In a robot vacuum cleaner, dust bin and water tank are one pull-out unit: a PC tub below, a PC lid above. This part lies between them. Datum: robot's centre on the floor; x forward, z up (mm).

- Tub rim at z 47, walls 2.4. Outline: rear arc of radius 166; tank from there to x −100, up to 131 each side; bin on to x −4, 65 each side. A notch for the catch, 15.6 each side, runs in to x −146.
- The lid's walls, also 2.4, stand on this part. Inner ones cross at x −43, ring the filler (22 × 44 inside) and carry the notch on to x −119; under these the tub is open, with its floor 29.5 below the rim in the tank and 29.9 in the bin, and two baffles in the tank that end 10 below the rim. Lid and tub carry the ridges for ultrasonic welding, 0.4 high.
- Filter, 37 × 106, hangs through at x −85 to −48.
- Dirt is tipped out at x −41 to −8.5, 121 wide.
- Rubber filler plug for a 12 mm hole at (−130, 54), gripping 2.4 to 2.6 thick.
- No water may reach the air way.
- 300,000 a year.

It is welded on both faces to PC, so it is PC too: few other plastics weld tightly to it by ultrasound. The ridges are on the neighbours, which leaves this part flat where it is welded, simple to mould and to press evenly under the horn when it is welded to the tub.

The plate is 2.4 mm thick, as the filler plug's bead needs, and follows the tub's outline. Over the tank it is closed but for the 12 mm filler hole. Over the bin it has two openings: one for the filter with 0.2 mm of room all round, and one for emptying.

Something must hold the parts in line while they are welded. Below, a tongue 1.5 mm deep and 1.4 mm thick runs round inside the tank wall. Its 0.2 mm gap also traps flash from the weld. Above, two curved lips of the same section at the rear keep the lid from moving sideways or forward. With these alone it could still turn, or slide back by up to 3.5 mm, so a third lip of that section, straight and 100 mm long, stands behind the lid's front wall at x −8.1 to −6.7, with 0.2 mm of play. Both features draw straight up or down, so the mould needs no slides.

The lid's inner walls weld soundly only if something bears the plate under them. Left to itself, the strip between the two openings, 6.8 mm wide and 106 mm long, bends 0.4 mm, a ridge's whole height, under about 2 N, and dust could then pass the filter and spilt water reach the air way.

So nine legs, 4 mm thick and at most 20 mm from the next support, stand under the walls round filler and catch. Over such a gap, a piece of plate 20 mm wide bends only 0.04 mm under 20 N, or 1 N for each millimetre of ridge. Eight legs reach down to the tank's floor and one to a baffle. They end 0.1 mm short of it, at 29.4 and 9.9 mm, so that they don't hold the plate off the tub's ridge. Their roots are flared, for ultrasound can crack a leg off at a sharp corner. They are thicker than the plate, whose upper face sinks a little over them; the lid's ridge fills that as it melts. They too draw straight down.

Under the strip a leg would catch dirt. There a loose bar 29.8 mm high is stood through the emptying opening while the lid is welded, and taken out again. The nest that holds the tub must bear its floor under legs and bar.

The part in CadQuery (millimetres):

```python
"""Bin deck. Welded on the tub: it closes the tank and carries the filter."""

import math
import cadquery as cq

DRAFT = 0.7
WALL = 3.0  # chassis floor, housing, top panel, bumper
PARTITION = 2.4  # walls on the chassis, bin and tank
THIN = 2.0  # other mouldings
RIB = 1.4
COVER_Z = 10  # ground clearance
FLOOR_Z = COVER_Z + THIN
FLOOR_TOP = FLOOR_Z + WALL
BAY_X = -100
BIN_Z = FLOOR_TOP + 0.1
BIN_DECK_Z = 47
LID_Z = BIN_DECK_Z + PARTITION
BIN_R, TANK_X, TANK_HALF = 165.6, BAY_X - 0.5, 130.5
BIN_X, BIN_HALF = -4.5, 64.6
FILTER = (-85, -48, -53, 53)
FILLER = (-130, 54)
FILLER_D = 12
FILLER_WELL = (22, 44)  # inside the lid's wall round the filler
CATCH_X, CATCH_HALF = -122, 14
GRIP_X = -150
HINGE_X = -97
SEAT_W = 4


def lean(height, draft=DRAFT):
    return abs(height) * math.tan(math.radians(draft))


def block(x0, x1, y0, y1, z0, z1, radius=0, grow=0):
    """An upright block, its sides moved outward by grow and its upright edges rounded."""
    body = (
        cq.Workplane("XY")
        .box(x1 - x0 + 2 * grow, y1 - y0 + 2 * grow, z1 - z0, centered=False)
        .translate((x0 - grow, y0 - grow, z0))
    )
    return body.edges("|Z").fillet(radius + grow) if radius else body


def cone(x, y, d, z0, z1, draft=DRAFT):
    """A round feature of diameter d at z0, narrowing on the way down to z1."""
    return cq.Solid.makeCone(d / 2, d / 2 - lean(z1 - z0, draft), z0 - z1, cq.Vector(x, y, z0), cq.Vector(0, 0, -1))


BIN_FLARE = lean(BIN_DECK_Z - BIN_Z)
NOTCH_HALF = CATCH_HALF + 1.6


def grip_notch(z0, z1, grow=0):
    """Room for the catch's finger pocket, to be taken from a plan of that growth."""
    return block(-200, GRIP_X + 2 * THIN, -NOTCH_HALF, NOTCH_HALF, z0, z1, 1, -grow)


def rear_plan(z0, z1, grow=0):
    """The round-backed rear of the unit."""
    disc = cq.Workplane("XY", origin=(0, 0, z0)).circle(BIN_R + grow).extrude(z1 - z0)
    return disc.intersect(block(-200, TANK_X, -TANK_HALF, TANK_HALF, z0, z1, grow=grow))


def tank_plan(z0, z1, grow=0):
    return rear_plan(z0, z1, grow).cut(grip_notch(z0, z1, grow - BIN_FLARE))


def tub_plan(z0, z1, grow=0):
    """Tank and bin together."""
    front = block(TANK_X - 20, BIN_X, -BIN_HALF, BIN_HALF, z0, z1, 5, grow)
    return rear_plan(z0, z1, grow).union(front).cut(grip_notch(z0, z1, grow - BIN_FLARE))


CROSS_WALL_X = FILTER[1] + 5
SEAT = (HINGE_X + 4, BIN_X, 0.2 - BIN_HALF, BIN_HALF - 0.2)  # what the dust door closes
HATCH = (CROSS_WALL_X + SEAT_W / 2, SEAT[1] - SEAT_W, SEAT[2] + SEAT_W, SEAT[3] - SEAT_W)  # the bin is emptied through it

# Legs under the middle of the lid's walls round filler and catch, as (x, y, level they stand on)
LEG_D, LEG_PLAY = 4, 0.1  # the play lets the plate close on the tub's ridge
TANK_FLOOR_Z, BAFFLE_Z = BIN_Z + PARTITION, BIN_DECK_Z - 10
across, along = ((size + PARTITION) / 2 for size in FILLER_WELL)
LEGS = [(FILLER[0] + u * across, FILLER[1] + v * 10, TANK_FLOOR_Z) for u in (1, -1) for v in (1, -1)]
LEGS += [(FILLER[0], FILLER[1] + along, TANK_FLOOR_Z), (FILLER[0], FILLER[1] - along, BAFFLE_Z)]
LEGS += [(CATCH_X + 3 + PARTITION / 2, 0, TANK_FLOOR_Z)] + [(-125, s * (NOTCH_HALF + PARTITION / 2), TANK_FLOOR_Z) for s in (1, -1)]

deck = tub_plan(BIN_DECK_Z, LID_Z, BIN_FLARE)

tongue = BIN_FLARE - PARTITION - 0.2  # locates it, and its gap traps the flash
deck = deck.union(
    tank_plan(BIN_DECK_Z - 1.5, BIN_DECK_Z, tongue).cut(tank_plan(BIN_DECK_Z - 1.5, BIN_DECK_Z, tongue - RIB))
)

# keeps the lid from moving forward or sideways
lip = (
    cq.Workplane("XY", origin=(0, 0, LID_Z))
    .circle(BIN_R + tongue)
    .circle(BIN_R + tongue - RIB)
    .extrude(1.5)
    .intersect(block(-200, -106, 22, 200, 0, 90))
)
deck = deck.union(lip).union(lip.mirror("XZ"))

# keeps the lid from turning or moving back
deck = deck.union(block(BIN_X + tongue - RIB, BIN_X + tongue, -50, 50, LID_Z, LID_Z + 1.5))

for x, y, foot in LEGS:
    deck = deck.union(cone(x, y, LEG_D, BIN_DECK_Z, foot + LEG_PLAY))  # bear the plate while the lid is welded
    deck = deck.union(cone(x, y, LEG_D + 1.6, BIN_DECK_Z, BIN_DECK_Z - 0.9, 45))  # flared roots, against cracks from the ultrasound

deck = (
    deck.cut(block(*FILTER, 40, 50, 3, 0.2))
    .cut(block(*HATCH, 40, 50, 2))
    .cut(cq.Workplane("XY", origin=(*FILLER, 40)).circle(FILLER_D / 2).extrude(10))
)

result = deck
```
